The machinery housing of a drilling rig needs a stiff top that carries a screwed-on sheet hood and lifting eyes, yet lets the machines be lowered in. All distances are from its front edge and the centre line. The top is level for 1,500 mm, then falls at 9.5 degrees to a tail plate at 2,705 mm; from 2,275 mm the housing narrows. Bulkheads stand under the front edge and at about 1,425 mm. Fourteen M10 screws hold the hood, six of them at 110, 750 and 1,390 mm, 780 mm either side; the sheets under their heads take 6 mm of the 16 mm length. A motor 550 mm wide goes in at 580 mm. A cable reel, 1,200 mm across and 300 mm wide on a 640 mm shaft, goes in at 1,920 mm and stands above the hood. Lifting eyes stand at 1,250 mm, 450 mm either side, and pull 27 kN into ribs below. Two more stand at 2,625 mm, 345 mm either side, without ribs; the rig isn't slung from these. A beacon's M10 stud screws in at 2,370 mm, 400 mm to the left. Sixty a year.

This is really a rim round two large openings. I cut it from one 10 mm S235 plate and bend it once, along the line where the slope begins. Welding it from strips would save plate, but add joints and distortion along the screw lines.

Thickness comes from the screws: 16 mm less 6 mm of sheet leaves 10 mm of thread, so no nuts are needed where nobody can reach.

The front opening is 1,110 x 1,460 mm and passes the motor easily. The one on the slope is as wide, to take the reel's shaft, and narrows to 520 mm toward the tail; a 380 mm slot runs forward from it for the reel's rim. Side strips 64 mm wide remain for the screws.

Between the openings I leave a broad band over the rear bulkhead, and the two eyes with ribs stand on it. The pair at the tail has only this plate under it, and must be marked as not for slinging the rig. The main corners have 50 mm radii, so that lifting doesn't start cracks there.

The model, in OpenSCAD:

```openscad
// Hood frame. x forward, y to the left, z up from the floor; the front edge is at x = -560.

$fn = 96;
eps = 0.1;

SIDES = [-1, 1];  // right, left
HALF = 875;
SKIN = 3;
WALL_T = 10;
HOOD_TOP = 1870;
HOOD_SLOPE = 9.5;
SHOULDER_IN = 55;
HOOD_FRONT = -560;
HOOD_SEAM = -2060;
TAPER_X = -2835;
GUARD = [-3120, 742];
TAIL = [-3285, 430];
TAIL_T = 20;
TOP_SCREWS = [-1950, -1310, -670];
SLOPE_SCREWS = [-2740, -2160];
TAIL_SCREWS = [-3060, -2900];
TOP_SCREW_IN = 95;
BEACON = [-2930, 400];
REEL_X = -2480;
REEL_Z = 1310;
REEL_R = 600;

HOOD_PLAN = [[HOOD_FRONT, HALF], [TAPER_X, HALF], GUARD, TAIL];
UNDER_HOOD = HOOD_TOP - 2 * SKIN - WALL_T;

// Half the hood's width at x.
function hood_y(x) = min([for (i = [0 : len(HOOD_PLAN) - 2])
    let (a = HOOD_PLAN[i], b = HOOD_PLAN[i + 1])
    a[1] + (a[1] - b[1]) / (a[0] - b[0]) * (x - a[0])]);

// Distance along the slope from the seam to x, this far below the skin.
function along(x, below = 0) = (x - HOOD_SEAM - below * sin(HOOD_SLOPE)) / cos(HOOD_SLOPE);

// A point of the slope's side view, as (x, z).
function slope_point(u, w) = [
    HOOD_SEAM + u * cos(HOOD_SLOPE) - w * sin(HOOD_SLOPE),
    HOOD_TOP + u * sin(HOOD_SLOPE) + w * cos(HOOD_SLOPE)
];

function arc(centre, r, from, to, steps = 8) =
    [for (i = [0 : steps]) let (a = from + (to - from) * i / steps) centre + r * [cos(a), sin(a)]];

module on_slope() {
    translate([HOOD_SEAM, 0, HOOD_TOP]) rotate([0, -HOOD_SLOPE, 0]) children();
}

module oblong(u0, u1, v0, v1, r) {
    offset(r = r) offset(delta = -r) translate([u0, v0]) square([u1 - u0, v1 - v0]);
}

// The level front of the hood's top and its sloping, tapered tail.
module hood_top(thick, below, inset, rear) {
    mid = below + thick / 2;
    radius = 1.5 * thick;
    middle = radius + thick / 2;
    kink = HOOD_SEAM + mid * tan(HOOD_SLOPE / 2);
    centre = [kink + middle * tan(HOOD_SLOPE / 2), HOOD_TOP - mid - middle];
    end = along(rear, mid);

    taper = [TAPER_X, HALF - inset];
    guard = GUARD - [0, inset];
    tail = TAIL - [0, inset];
    start = taper + 0.1 * (taper - guard);
    outside = [start, guard, tail, [tail[0], HALF], [start[0], HALF]];

    difference() {
        rotate([90, 0, 0])
            linear_extrude(2 * (HALF - inset), center = true)
                polygon(concat(
                    [[HOOD_FRONT, HOOD_TOP - below]],
                    arc(centre, radius + thick, 90, 90 + HOOD_SLOPE),
                    [slope_point(end, -below), slope_point(end, -below - thick)],
                    arc(centre, radius, 90 + HOOD_SLOPE, 90),
                    [[HOOD_FRONT, HOOD_TOP - below - thick]]
                ));
        on_slope()
            for (s = SIDES)
                translate([0, 0, -30])
                    linear_extrude(60)
                        polygon([for (p = outside) [along(p[0], mid), s * p[1]]]);
    }
}

module top_holes(d) {
    for (x = TOP_SCREWS, s = SIDES)
        translate([x, s * (HALF - TOP_SCREW_IN), HOOD_TOP - 19]) cylinder(d = d, h = 20);
    on_slope()
        for (x = concat(SLOPE_SCREWS, TAIL_SCREWS), s = SIDES)
            translate([along(x), s * (hood_y(x) - TOP_SCREW_IN), -19]) cylinder(d = d, h = 20);
}

module slope_window() {
    on_slope()
        translate([0, 0, -30])
            linear_extrude(60)
                offset(r = -20) offset(delta = 20)
                    offset(r = 50) offset(delta = -50)
                        polygon([[-70, -730], [-70, 730], [-780, 730], [-780, 260],
                                 [-1060, 260], [-1060, -260], [-780, -260], [-780, -730]]);
}

module hood_frame() {
    difference() {
        hood_top(WALL_T, 2 * SKIN, SHOULDER_IN + 26, TAIL[0] + TAIL_T + 0.7);
        translate([0, 0, UNDER_HOOD - eps])
            linear_extrude(HOOD_TOP - UNDER_HOOD + eps) oblong(-1740, -630, -730, 730, 50);
        translate([0, 0, REEL_Z])  // the reel is lifted in
            linear_extrude(HOOD_TOP - REEL_Z) oblong(REEL_X, REEL_X + REEL_R + 20, -190, 190, 30);
        slope_window();
        top_holes(10);
        on_slope() translate([along(BEACON[0]), BEACON[1], -20]) cylinder(d = 10, h = 20);
    }
}

hood_frame();
```
